Design the flooded shaft between a magnet coupling and the propeller of a small underwater vehicle, ten a year. It runs in sea water at up to 1600 rpm.

Stations count forward from the hub's aft face:

- Hub: bore 12 mm, from 1.6 to 24, driven by a 3 mm cross pin at 21. An M8 cap nut with 9.6 mm of thread holds it from behind, on a washer.
- Bearings, bore 12: two from 28 to 40, one from 59 to 65, with a loose spacer between. The pair takes the thrust.
- Coupling rotor: bore 10, from 65 to 95, on a 3 x 3 x 12 key centred at 76. An M4 screw and washer hold its front end.

The rotor, bearings and spacer must be clamped together. Thrust is up to 115 N forward. The motor gives 4.6 N m at most, and the coupling slips at about 7.5.

Everything hangs on one collar. It is 15 mm across and fills the 4 mm between hub and first bearing, so the propeller pushes on its aft face and it pushes on the bearing pair.

Forward of it, a 12 mm journal carries the bearings and stops at 64.5, half a millimetre short of the last one's face. The 10 mm rotor seat ends as far short of the rotor's front. The M4 end screw therefore clamps rotor, bearings and spacer against the collar and never bottoms on the shaft.

Aft of the collar the hub's seat is 11.97 mm, an easy sliding fit, and 8 mm of M8 thread stands out for the cap nut. The reamed cross hole takes the drive pin. When the coupling slips, the pin bears 7500 / 12 = 625 N at each side, or 88 MPa in shear; the 10 mm seat sees 38 MPa in torsion. So 316 is strong enough, and I choose it for the sea water. It is turned from bar, with the key seat milled, and passivated.

The model, in CadQuery:

```python
"""Propeller shaft, along x with its aft end at x = 0, so that the hub's aft face lies at x = 8.

The stations among the constants count from further aft, and put that face at 16.
"""

import cadquery as cq

EDGE = 0.4  # broken edges and small lead-ins
HUB_X = 16
HUB_LENGTH = 24
SHAFT_END, SHAFT_FRONT, SHAFT_D, SHAFT_THREAD = 8, 110.5, 12, 8
DRIVE_PIN_X = 37
DRIVE_PIN_D = 3
WET_BEARING, WET_BEARINGS = (12, 24, 6), (44, 50, 75)
INNER_ROTOR_X = WET_BEARINGS[2] + WET_BEARING[2]
ROTOR_BORE = 10
END_GAP = 0.5
KEY = 3
KEY_LENGTH = 12
KEY_SEAT = 3.2
KEYS = (92, 138.5)
PITCHES = {3: 0.5, 4: 0.7, 5: 0.8, 6: 1, 8: 1.25}
END_THREAD, END_THREAD_DEPTH = 4, 10


def turned(*points, origin=0):
    """A piece turned about x, through (station, radius) points."""
    return (
        cq.Workplane("XY", origin=(-origin, 0, 0))
        .polyline(points)
        .close()
        .revolve(360, (0, 0, 0), (1, 0, 0))
    )


def tapped(x, thread, depth):
    """The tool for a tapped hole that runs aft from x."""
    pitch = PITCHES[thread]
    mouth, r = thread / 2, round(thread - pitch, 1) / 2
    bottom = x - depth - 1.6 * pitch
    return turned((x, 0), (x, mouth), (x - depth, mouth), (x - depth, r),
                  (bottom, r), (bottom - 0.6 * r, 0))


thread, hub, journal, end = SHAFT_THREAD / 2, SHAFT_D / 2 - 0.015, SHAFT_D / 2, ROTOR_BORE / 2 - 0.01
step, collar, rotor = HUB_X + 2.5, HUB_X + HUB_LENGTH, INNER_ROTOR_X - END_GAP

shaft = turned((SHAFT_END, 0), (SHAFT_END, thread - 0.9), (SHAFT_END + 0.9, thread), (step - 2.5, thread), (step - 2.5, thread - 0.9),
               (step, thread - 0.9), (step, hub - EDGE), (step + EDGE, hub), (collar, hub), (collar, 7.5), (WET_BEARINGS[0], 7.5),
               (WET_BEARINGS[0], journal), (rotor - EDGE, journal), (rotor, journal - EDGE), (rotor, end),
               (SHAFT_FRONT - EDGE, end), (SHAFT_FRONT, end - EDGE), (SHAFT_FRONT, 0), origin=SHAFT_END)

key_seat = (
    cq.Workplane("XY", origin=(KEYS[0] - SHAFT_END, 0, KEY_SEAT))
    .slot2D(KEY_LENGTH, KEY)
    .extrude(KEY)
)
drive_pin_hole = (
    cq.Workplane("XY", origin=(DRIVE_PIN_X - SHAFT_END, 0, 0))
    .circle(DRIVE_PIN_D / 2)
    .extrude(SHAFT_D / 2 + 1, both=True)
)
end_hole = tapped(SHAFT_FRONT - SHAFT_END, END_THREAD, END_THREAD_DEPTH)

result = shaft.cut(key_seat).cut(drive_pin_hole).cut(end_hole)
```
